A mobile robot's 2.3 kg battery stands upright and pokes up through a shelf. It needs a hold-down that a technician can take off from above. Heights are from the shelf's top face, and x is across the battery from its middle.

- Battery: 77 mm wide, with its top at 63 mm. The terminals are 74 mm fore and aft of the middle and must stay free.
- A foam pad, 70 x 36 x 12 mm, lies between battery and hold-down and is to be squeezed to 8 mm.
- The shelf has M4 threads at x = ±55, on the battery's centre line.
- A circuit board begins at x = 71 and a lamp ballast at x = -78.
- The piece must pass a round opening of 148 mm above the shelf.
- Load: 70 N upward, three times the battery's weight.
- Needed: 50 a year.

A hat-shaped strap bridges the battery and stands on the shelf at both sides. It is laser-cut from 2 mm 5052 aluminium and bent four times, feet first, which needs no tooling at 50 a year.

The inside height is the battery's 63 mm plus 8 mm of squeezed foam, so 71 mm. The inside width of 82 mm leaves 2.5 mm on each side of the case. The feet end at x = ±63, short of the board and the ballast. The whole strap, 126 x 40 mm, has a half diagonal of 66 mm and so passes the opening's 74 mm radius.

The strap is 40 mm wide, which carries the pad and leaves the terminals clear. With 70 N at mid-span the top sees at most 70 × 82 / 4 = 1,435 N·mm. Its section modulus is 26.7 mm³, so the stress is 54 MPa, against a yield of about 190. The feet have 4.5 mm holes for M4 screws and rounded corners.

The part in build123d (millimetres):

```python
"""Battery strap."""

from build123d import *

CLEAR = {3: 3.4, 4: 4.5, 5: 5.5, 6: 6.6}  # clearance holes
THIN = 2
SHEET = 3
BEND_R = {THIN: 2, SHEET: 4}
SKIRT_Z = 22
FLANGE_T = 4
CHASSIS_Z = SKIRT_Z + FLANGE_T + SHEET  # top face
SHELF_Z = 136
BATTERY = (77, 181, 165)
PAD_T, FOAM_T, FOAM_SQUEEZE = 3, 12, 4
BATTERY_Z = CHASSIS_Z + THIN + PAD_T
STRAP_W, STRAP_SPAN, STRAP_L, STRAP_PITCH = 82, 126, 40, 110
STRAP_H = BATTERY_Z + BATTERY[2] + FOAM_T - FOAM_SQUEEZE - SHELF_Z


def side_view(*points, radii=(), plane=Plane.XZ):
    """A closed outline in an upright plane; radii: (index of a corner, radius)."""
    with BuildSketch(plane) as view:
        with BuildLine():
            Polyline(*points, close=True)
        make_face()
        for k, r in radii:
            fillet(view.vertices().sort_by_distance((*points[k], 0))[0], r)
    return view.sketch


def hat_section(width, height, span, t):
    """Section of a bent hat that stands on z = 0; width and height are inside sizes."""
    a, r = width / 2, BEND_R[t]
    inner = [(-span / 2, 0), (-a, 0), (-a, height), (a, height), (a, 0), (span / 2, 0)]
    outer = [(span / 2, t), (a + t, t), (a + t, height + t), (-a - t, height + t), (-a - t, t), (-span / 2, t)]
    return side_view(*inner, *outer, radii=[(1, r + t), (2, r), (3, r), (4, r + t), (7, r), (8, r + t), (9, r + t), (10, r)])


STRAP_SCREWS = [(-STRAP_PITCH / 2, 0), (STRAP_PITCH / 2, 0)]

with BuildPart() as strap:
    extrude(hat_section(STRAP_W, STRAP_H, STRAP_SPAN, THIN), STRAP_L / 2, both=True)
    fillet(strap.edges().filter_by(Axis.Z).filter_by(lambda e: abs(e.center().X) > STRAP_SPAN / 2 - 1), 3)
    with Locations(*STRAP_SCREWS):
        Hole(CLEAR[4] / 2)

result = strap.part
```
